Please design the panel that closes the drone's nose. Measure from the middle of its front face, at the seam between hull and lid.

- **Hull:** an upright slot, 2.4 mm wide and open at the top, takes the panel. Its sides stand 37.1 mm from the middle down to 16.5 mm below the seam, then slant in to 27.1 mm at the bottom, 28.6 mm down.
- **Sonar:** two 16 mm cans look out, 11.3 mm to each side and 17.3 mm down. They end 0.8 mm behind the front face.
- **Lid:** its brow overhangs the panel and is open below; the panel must shut it. The brow's inner wall is half an ellipse that starts 13 mm behind the front face, 41 mm to each side, and reaches 16.5 mm ahead of it.
- **Compass:** 14 x 14 x 2.6 mm, lying level in the brow, its middle 8 mm ahead.

Cooling air enters here. It sees sun for years but no load. We need 1,000 a year.

The panel has to close two openings, one upright and one level, so it is a 2 mm plate with a shelf running forward from its top edge. ASA stands the sun. It is injection moulded in halves that meet within the plate's thickness and open fore and aft, so the shelf needs no side core. It is 1.6 mm thick at the plate and thins forward with 0.6° of draft.

The shelf's edge follows the brow's wall with 0.2 mm to spare. Two low ribs, 14.2 mm apart, locate the compass.

The plate is 74 mm wide and leaves 0.1 mm a side in the slot for glue. The sonar's holes are 16.4 mm across and countersunk at the front. Beside them, slanted vents 1 mm wide, with about 1 mm of plastic between them, let the air in.

The model, in CadQuery:

```python
"""Nose panel. The middle of its front face, at the seam, lies at x = -81, y = 0, z = 181; forward is -x and up is +z."""

import cadquery as cq

PLAY = 0.2  # between moulded faces that slide
GLUE = 0.1  # bond line
WALL = 2.0
RIB = 1.6
LEAST_DRAFT = 0.6

NOSE_X = -68.0
ARM_Z = 181.0
HALF_WIDTH = 43.0
WAIST_PLAN = (HALF_WIDTH, -99.5)
FACE_X = -82.0
PANEL_X, PANEL_THICK = FACE_X + 1, 2.0
PANEL_OUTLINE = [(-37.0, ARM_Z), (-37.0, 164.5), (-27.0, 152.6), (27.0, 152.6), (37.0, 164.5), (37.0, ARM_Z)]
SONAR_Y = 11.3
SONAR_Z = 163.7
SONAR_D = 16.0
VENT_FIELD, VENT_COUNT, VENT_PITCH, VENT_ANGLE, VENT_WIDTH = [(24.8, 171.3), (24.8, 151.5), (36.0, 168.0), (33.0, 171.3)], 7, 3.05, 48.0, 1.0
BROW_Z = ARM_Z + RIB
COMPASS_AHEAD, COMPASS_SIZE = 8.0, (14.0, 14.0, 2.6)  # in the brow, as far from the battery's leads as the body allows

# The panel's front face, seen from ahead: local y is up
front = cq.Plane(origin=(PANEL_X, 0, 0), xDir=(0, -1, 0), normal=(-1, 0, 0))

vent_points = [(VENT_FIELD[0][0], VENT_FIELD[1][1] + 3.8 + k * VENT_PITCH) for k in range(VENT_COUNT + 1)]
vent_slats = cq.Sketch().push(vent_points).rect(40, VENT_WIDTH, angle=-VENT_ANGLE)
vent_field = (
    cq.Workplane("YZ", origin=(PANEL_X - 1, 0, 0))
    .polyline(VENT_FIELD)
    .close()
    .extrude(PANEL_THICK + 2)
)
vents = (
    cq.Workplane("YZ", origin=(PANEL_X - 1, 0, 0))
    .placeSketch(vent_slats)
    .extrude(PANEL_THICK + 2)
    .intersect(vent_field)
)
vents = vents.union(vents.mirror("XZ"))

# it shuts the lid's brow from below, and carries the compass between two ribs
brow = (
    cq.Workplane(front)
    .center(0, ARM_Z + RIB / 2)
    .rect(2 * HALF_WIDTH, RIB)
    .extrude(PANEL_X - WAIST_PLAN[1], taper=LEAST_DRAFT)
)
brow_root = (
    cq.Workplane("YZ", origin=(PANEL_X, 0, ARM_Z + RIB / 2))
    .rect(2 * HALF_WIDTH, RIB)
    .extrude(PANEL_THICK)
)
rib_y = COMPASS_SIZE[1] / 2 + (GLUE + 1.4) / 2
ribs = (
    cq.Workplane(front)
    .workplane(offset=-PANEL_THICK)
    .pushPoints([(s * rib_y, BROW_Z + 0.1) for s in (1, -1)])
    .rect(1.4 - GLUE, 2.2)
    .extrude(PANEL_THICK + COMPASS_AHEAD, taper=LEAST_DRAFT)
)
waist = (
    cq.Workplane("XY", origin=(NOSE_X, 0, ARM_Z - 5))
    .ellipse(NOSE_X - WAIST_PLAN[1] - WALL - PLAY, WAIST_PLAN[0] - WALL - PLAY)
    .extrude(10)
)
shelf = brow.union(brow_root).union(ribs).intersect(waist)

panel = (
    cq.Workplane("YZ", origin=(PANEL_X, 0, 0))
    .polyline(PANEL_OUTLINE)
    .close()
    .extrude(PANEL_THICK)
    .union(shelf)
    .cut(vents)
    .copyWorkplane(cq.Workplane(front))
    .pushPoints([(s * SONAR_Y, SONAR_Z) for s in (1, -1)])
    .cskHole(SONAR_D + 2 * PLAY, SONAR_D + 2.2, 90, PANEL_THICK + 1)
)

result = panel
```
